The front half of a robot's long dress hides its wheels and drive, and takes knocks from shoes and chairs. With the datum on the floor under the robot's centre, it meets the rear half in the crosswise plane through that centre. Three lugs take M5 screws at a height of 99 mm, one straight ahead and one 60 degrees to each side, with their faces 310 mm out. One M4 screw, with a 12 mm washer under its 7.6 mm head, holds it at the waist, straight ahead at 777 mm, on a seat 96 mm out. The torso above starts at 790 mm, is about 180 mm wide there and must not be touched. The castors' wheels sweep out to 289 mm at a height of 25 mm, and the robot may be 700 mm wide. Technicians must be able to take this half off alone from outside. The workshop cannot laminate, and 100 a year do not pay for a steel mould.

At 100 a year, a large, thin, curved shell suits vacuum forming over a cheap tool. I use 5 mm ABS sheet, which thins to about 3 mm in the draw, and paint it outside.

The bell runs from 25 mm above the floor to 787 mm, leaving 3 mm below the torso. It is widest, 628 mm, at a height of 125 mm. At the hem the inside clears the castors' sweep by about 1.5 mm. From the seam forwards the skin leans in by 3 degrees at first, so the shell leaves its tool straight forwards.

Four screws hold it, all driven from outside. Formed shells vary, so the holes are large: 6.5 mm for the M5 screws gives 0.75 mm each way, and 7 mm for the M4 at the waist gives 1.5 mm. The edge stops 0.09 mm short of the seam plane, half of the gap between the two halves.

CAD program (CadQuery, mm):

```python
"""Skirt front."""

import math
import cadquery as cq

SEAM = 0.18
FIGURE = [
    (0, 274, 274, 274, 2, 2), (25, 294, 294, 294, 2, 2), (60, 309, 309, 309, 2, 2), (125, 314, 314, 314, 2, 2),  # hem
    (220, 303, 304, 302, 2, 2), (320, 281, 287, 275, 2, 2), (420, 249, 262, 236, 2, 2), (520, 206, 226, 187, 2, 2),  # bell
    (620, 157, 180, 134, 2, 2), (700, 117, 137, 96, 2, 2), (755, 95, 108, 77, 2, 2), (800, 89, 93, 71, 2, 2),  # hips and waist
    (855, 96, 87, 72, 2.1, 2.1), (920, 111, 87, 77, 2.2, 2.2), (980, 131, 101, 82, 2.3, 2.3), (1035, 151, 116, 86, 2.4, 2.4),  # bust
    (1090, 167, 107, 88, 2.3, 2.5), (1135, 167, 88, 86, 2.2, 2.6), (1168, 149, 67, 79, 2.1, 2.6), (1186, 124, 56, 70, 2, 2.5),  # shoulders
    (1200, 84, 48, 57, 2, 2.2), (1218, 52, 43, 45, 2, 2), (1245, 42, 42, 42, 2, 2), (1300, 42, 42, 42, 2, 2),  # collar and neck
]
DRAFT, DRAFT_FADE = 3, 50  # of the half shells at their seam, and the depth over which it runs into the skin
WALL = 3
OVERRUN = 24  # a skin runs this far past its trim line
HEM_Z = 25
WAIST_Z = 790
WAIST_GAP = 3  # between the skirt and the torso above it
SKIRT_TOP_Z = WAIST_Z - WAIST_GAP
SKIRT_SCREW_Z = 777
SKIRT_SCREW_HOLE = 7
LUGS = 6
HEM_SCREW_Z = 99
HEM_SCREW_HOLE = 6.5
LUG_ANGLES = [360 * (k + 0.5) / LUGS for k in range(LUGS)]


def flow(rows):
    """The row at any distance along a list of rows, on curves that never overshoot the given ones, and the distance of any height."""
    steps = [math.hypot(b[0] - a[0], max(abs(v - u) for u, v in zip(a[1:4], b[1:4]))) for a, b in zip(rows, rows[1:])]
    starts = [sum(steps[:k]) for k in range(len(rows))]
    rates = [[(v - u) / h for u, v in zip(a, b)] for a, b, h in zip(rows, rows[1:], steps)]
    slopes = [rates[0], *([2 * p * q / (p + q) if p * q > 0 else 0 for p, q in zip(a, b)] for a, b in zip(rates, rates[1:])), rates[-1]]

    def row_at(s):
        k = min(max(sum(start <= s for start in starts) - 1, 0), len(steps) - 1)
        t, h = (s - starts[k]) / steps[k], steps[k]
        return [(1 + 2 * t) * (1 - t) ** 2 * a + t * (1 - t) ** 2 * h * p + t * t * (3 - 2 * t) * b + t * t * (t - 1) * h * q
                for a, b, p, q in zip(rows[k], rows[k + 1], slopes[k], slopes[k + 1])]

    def distance(z):
        return next(s for s in range(int(starts[-1])) if row_at(s)[0] > z)
    return row_at, distance


def skin_point(row, turn):
    """A point of a row's outline, for the front shell's skin."""
    z, half_width, front, _, full_front, _ = row
    c, s = math.cos(turn), math.sin(turn)
    r = (abs(c) ** full_front + abs(s) ** full_front) ** (-1 / full_front)
    y = front * r * s
    lean = -math.tan(math.radians(DRAFT)) * y * math.exp(-(y / DRAFT_FADE) ** 2)
    return cq.Vector((half_width - lean) * r * c, y, z)


def wall_point(row_at, s, turn, wall):
    """The point that lies one wall's thickness under the skin."""
    across = skin_point(row_at(s), turn + 0.01) - skin_point(row_at(s), turn - 0.01)
    up = skin_point(row_at(s + 4), turn) - skin_point(row_at(s - 4), turn)
    return skin_point(row_at(s), turn) - across.cross(up).normalized() * wall


def skin(rows, z0, z1, wall=0.0, step=14, around=32):
    """A smooth solid through the rows, from under z0 to over z1. With wall: the room inside."""
    row_at, distance = flow(rows)
    start, end = distance(z0 - OVERRUN), distance(z1 + OVERRUN)
    count, sections = round((end - start) / step), []
    turns = [2 * math.pi * k / around + math.pi / 2 for k in range(around)]
    for i in range(count + 1):
        points = [wall_point(row_at, start + (end - start) * i / count, turn, wall) for turn in turns]
        if i in (0, count):
            level = sum(q.z for q in points) / around
            points = [cq.Vector(p.x, p.y, level) for p in points]
        edge = cq.Edge.makeSpline(points, periodic=True, parameters=list(range(around + 1)))
        sections.append(cq.Wire.assembleEdges([edge]))
    return cq.Solid.makeLoft(sections)


def half(z0, z1, depth=400):
    """What is kept of a formed shell: all between two heights, up to the gap at its seam."""
    return (
        cq.Workplane("XY")
        .box(2 * depth, depth, z1 - z0, centered=(True, False, False))
        .translate((0, -depth - SEAM / 2, z0))
    )


def skirt_body(wall):
    return cq.Workplane(obj=skin(FIGURE, HEM_Z, WAIST_Z, wall, step=24))


def skin_seat(z, angle):
    """The plane on the figure's skin under a screw; angle: 270 is the front."""
    row_at, distance = flow(FIGURE)
    outside, inside = (wall_point(row_at, distance(z), math.radians(angle), depth) for depth in (0, WALL))
    return cq.Plane(origin=outside, normal=outside - inside)


def skirt_holes():
    """Seat and diameter of each screw's hole in a skirt half: three over the hem and one at the waist."""
    hem = [(skin_seat(HEM_SCREW_Z, angle), HEM_SCREW_HOLE) for angle in LUG_ANGLES if angle > 180]
    return [*hem, (skin_seat(SKIRT_SCREW_Z, 270), SKIRT_SCREW_HOLE)]


shell = skirt_body(0).cut(skirt_body(WALL)).intersect(half(HEM_Z, SKIRT_TOP_Z))
for plane, diameter in skirt_holes():
    shell = shell.cut(cq.Workplane(plane).circle(diameter / 2).extrude(2 * WALL, both=True))

result = shell
```
